The front of a walking robot carries an ultrasonic ranger, held upright above the body's top plate. Design its holder; 200 a year, indoor use, negligible load.

Datum: the holder's front face y = 0, y forward, z = 0 on the top plate, x = 0 on the centre line.

- Ranger board 45 x 20 mm, centred at z = 15, on 4 mm spacers in front of the face. M2 screws at x = ±19.5, z = 8 and 22.
- An 8 x 4 mm connector stands 6 mm out from the middle of the board's back, and its lead must run backward.
- M3 screws come up through the top plate at (±9, -10). They also hold two 25 mm standoffs for other sensors, which stand on this part. The boards of these sensors reach forward over the holder, their undersides at z = 27.
- An M3 nut, 5.5 mm across flats, sits on the top plate at (0, -20).
- A hexagon pillar, 5.5 mm across flats, stands on the top plate at (-21.4, -14.7).

The connector is longer than the 4 mm spacers, so it has to pass through the holder. That sets the one special feature: a 12 x 8 mm window behind the board's middle, which also lets the lead out to the rear.

The rest is an angle of 2 mm 5052-H32, laser-cut with all its holes, bent once, tumbled and anodised. The upright is 46 mm wide and 26 mm high, so it backs the whole 45 x 20 mm board, which reaches z = 25, and stays 1 mm below the boards of the other sensors. Four 2.4 mm holes take the ranger's screws.

The foot runs 15 mm backward and stops about 2 mm short of the nut. It is 30 mm wide, narrower than the upright, so it clears the pillar by over 3 mm, and the side cuts go up to the top of the bend, so only those 30 mm are bent. Two 3.4 mm holes take the M3 screws, and the standoffs clamp the foot to the plate, so it needs no fasteners of its own.

The part in CadQuery (millimetres):

```python
"""Sensor bracket."""

import cadquery as cq

SHEET_T = 2
BEND_R = 2
M2_HOLE = 2.4
M3_HOLE = 3.4
CORNER_R = 2
SENSOR_W = 46
SENSOR_H = 26
SENSOR_FOOT = 15
SENSOR_FOOT_W = 30
SENSOR_BOLTS = [(-9, -10), (9, -10)]  # from the bracket's face
SONAR_Z = 15
SONAR_BOLTS = [(x, y) for x in (-19.5, 19.5) for y in (-7, 7)]
SONAR_WINDOW = (12, 8)


def angle(foot, height, width):
    """Angle that stands on the XY plane, its outer face on the XZ plane and its foot toward -y."""
    return (
        cq.Workplane("YZ")
        .polyline([(0, 0), (-foot, 0), (-foot, SHEET_T), (-SHEET_T, SHEET_T), (-SHEET_T, height), (0, height)])
        .close()
        .extrude(width / 2, both=True)
        .edges(cq.selectors.NearestToPointSelector((0, -SHEET_T, SHEET_T)))
        .fillet(BEND_R)
        .edges(cq.selectors.NearestToPointSelector((0, 0, 0)))
        .fillet(BEND_R + SHEET_T)
    )


def sensor_openings():
    plane = cq.Workplane("XZ", origin=(0, 0, SONAR_Z))
    holes = plane.pushPoints(SONAR_BOLTS).circle(M2_HOLE / 2).extrude(SHEET_T)
    window = plane.rect(*SONAR_WINDOW).extrude(SHEET_T).edges("|Y").fillet(CORNER_R)
    return holes, window


bend = BEND_R + SHEET_T
holes, window = sensor_openings()
foot_sides = (
    cq.Workplane("XY")
    .pushPoints([(-SENSOR_W / 2, 0), (SENSOR_W / 2, 0)])
    .box(SENSOR_W - SENSOR_FOOT_W, 2 * SENSOR_FOOT, bend, centered=(True, True, False))
)
foot_holes = cq.Workplane("XY").pushPoints(SENSOR_BOLTS).circle(M3_HOLE / 2).extrude(SHEET_T)

result = (
    angle(SENSOR_FOOT, SENSOR_H, SENSOR_W)
    .cut(foot_sides)
    .edges("(|Y and >Z) or (|Z and <Y)")
    .fillet(CORNER_R)
    .cut(holes)
    .cut(window)
    .cut(foot_holes)
)
```
